A reducer with a pinion on its shaft drives a gear rack. It needs a mounting that slides toward the rack to set the tooth play, and is then clamped. Datum: the shaft's axis.
- Reducer: spigot 110 across and 5 high, four M8 screws on a 130 circle.
- The pinion, 102 across, must pass through with the reducer.
- Two hangers, up to 40 wide, stand at 90 mm to each side. Four M10 screws come down through them at 180 × 90, in holes with play for the setting.
- A screw pushes on the middle of one long edge.
- Tooth force: up to 7.6 kN.
- 80 a year.

Friction has to hold the setting. Four M10 screws at about 25 kN each, with a friction of 0.15, hold 15 kN against the 7.6 kN from the teeth.

The plate is 220 × 130 × 20. The length covers both hangers to their outer faces. The width leaves only 10 mm beside the 110 bore, which is why it is steel: even if one such wall took the whole tooth force, 7,600 / (10 × 20) gives 38 MPa.

The bore centres the spigot and lets the 102 mm pinion through, so reducer, plate and pinion go in as one unit. All eight holes are tapped through the full 20 mm, two diameters for M10, so no nuts are needed where no spanner reaches.

Bright flat bar already has good faces. Bore and threads are cut in one set-up, so the shaft lies true to the clamping screws. The plate is blackened.

The model, in CadQuery:

```python
"""Mesh plate."""

import math
import cadquery as cq

SPIGOT_D = 110
REDUCER_PCD = 130
MESH_PLATE = (220, 130, 20)
MESH_SCREWS = (180, 90)

reducer_pitch = REDUCER_PCD / math.sqrt(2)

result = (
    cq.Workplane("XY")
    .rect(MESH_PLATE[0], MESH_PLATE[1])
    .circle(SPIGOT_D / 2)
    .extrude(MESH_PLATE[2])
    .cut(
        cq.Workplane("XY")
        .rarray(reducer_pitch, reducer_pitch, 2, 2)
        .circle(8 / 2)
        .extrude(MESH_PLATE[2])
    )
    .cut(
        cq.Workplane("XY")
        .rarray(MESH_SCREWS[0], MESH_SCREWS[1], 2, 2)
        .circle(10 / 2)
        .extrude(MESH_PLATE[2])
    )
)
```
